Close the free end of a hollow steel beam that carries the middle of a pallet robot's deck.

- **Datum:** beam centreline, underside of its floor, and the plane where floor and walls end.
- **Floor:** 8 mm thick, between the walls.
- **Walls:** 6 mm thick, outer faces 99 mm each side of centre, tops at 129 mm. A flat top frame lies on them.
- **Guards:** a 10 mm thick guard is screwed outside each wall, up to 80 mm high, starting 6 mm in from the end plane.
- **Room:** a sheet cover stands 14 mm behind the end plane and 129 mm each side of centre. Below its lower edge, the forks' racks slide out past the beam's end, their inner faces 115 mm each side of centre.
- **Load:** the beam carries about 5 kN from the pallet's middle runner, and its walls must stay square.
- **Joining:** weldable to structural steel, then painted with the frame.
- 200 a year.

An open-ended beam lets its walls lean under load, so this is a full plate across the end with no openings. It is S355, laser-cut, and welded to the floor, both walls and the top frame.

The plate is 129 mm high, level with the floor's underside and the walls' tops. At 218 mm wide it stands 10 mm proud of each wall. That step gives an outside corner for a fillet weld, and it covers the end of the guard beside it. The guard's 6 mm setback leaves room for the bead. The racks pass the plate's edges with 6 mm to spare.

A thickness of 8 mm matches the floor, so the weld heats both alike, and it leaves 6 mm to the cover. The corners have a 2 mm radius so that they don't cut hands.

CAD program (CadQuery, mm):

```python
"""Prong end: the plate that closes the beam.

X runs across the beam from its centreline. Y is the height above the ground, so the underside of the beam's floor is at Y = 30.
The face at Z = 8 lies on the plane where floor and walls end.
"""

import cadquery as cq

DECK = 170
BELLY = 30
COVER_T = 3
END_GUARD = (37, 80, 10)
TOP_T = 8
END_T = 8
TOP_Z = DECK - COVER_T - TOP_T
PRONG_Y = 99

result = (
    cq.Workplane("XY")
    .center(0, (BELLY + TOP_Z) / 2)
    .rect(2 * (PRONG_Y + END_GUARD[2]), TOP_Z - BELLY)
    .extrude(END_T)
    .edges("|Z")
    .fillet(2)
)
```
